Two short pins carry the lid of a bench instrument, one on each side. Distances are outward from the lid's middle, along the hinge axis.

- Lid: bores of 2.6 mm through an inner ear at 16 to 17.4 and an outer ear at 25.6 to 28. A slit at 24.6 to 25.6 gives access for a retainer.
- Case: its cheek starts at 28.4. The pin turns in a 2.7 mm seat that holds it down from 29.6 to 33.1.
- Wires pass out to 8, so nothing may go further in. For fitting, the pin must draw back until it is flush with the outer ear.
- With the lid forced open, the case seat loads the pin across with 95 N.
- Splashes of water and ethanol. 8,000 a year.

At 2.5 mm thick the pin turns freely in both bores and seat. It is 18 mm long and runs from 14.6 to 32.6, so it spans both ears and has 3 mm of bearing in the case. Drawn back flush, its inner end is at 10, clear of the wires.

A groove 1.9 mm in diameter and 0.55 mm wide, centred 10.5 mm from the inner end, falls in the slit and takes a DIN 6799 E-clip. No press fit is needed, and the lid can come off again.

That groove is the weakest section. The 95 N acts 4.3 mm outside the middle of the outer ear, so the inner ear reacts with 40 N. Over 8.7 mm this makes 350 N mm, or about 520 MPa. Soft stainless would yield, so the pin is 420, hardened.

It is cut from wire and chamfered 0.3 mm in the header, then grooved on a lathe.

The model, in build123d:

```python
"""Hinge pin. z = 0 is its inner end, 14.6 mm from the lid's middle, and z runs outward."""

from build123d import *

NOTCH_HALF = 28.4
PIN_D = 2.5
PIN_L = 18
PIN_END = 0.3
CLIP_GROOVE = 1.9
GROOVE_W = 0.55
LEDGE = 1.2
BEARING_L = 3
PIN_X = NOTCH_HALF + LEDGE + BEARING_L - PIN_L
BULGE_HALF = 28
EAR_T = 2.4
SLIT_W = 1
CLIP_X = BULGE_HALF - EAR_T - SLIT_W / 2
UP = (Align.CENTER, Align.CENTER, Align.MIN)

with BuildPart() as pin:
    Cylinder(PIN_D / 2, PIN_L, align=UP)
    chamfer(pin.edges().filter_by(GeomType.CIRCLE), PIN_END)
    with Locations((0, 0, CLIP_X - PIN_X)):
        Cylinder(PIN_D, GROOVE_W, mode=Mode.SUBTRACT)
        Cylinder(CLIP_GROOVE / 2, GROOVE_W)

result = pin.part
```
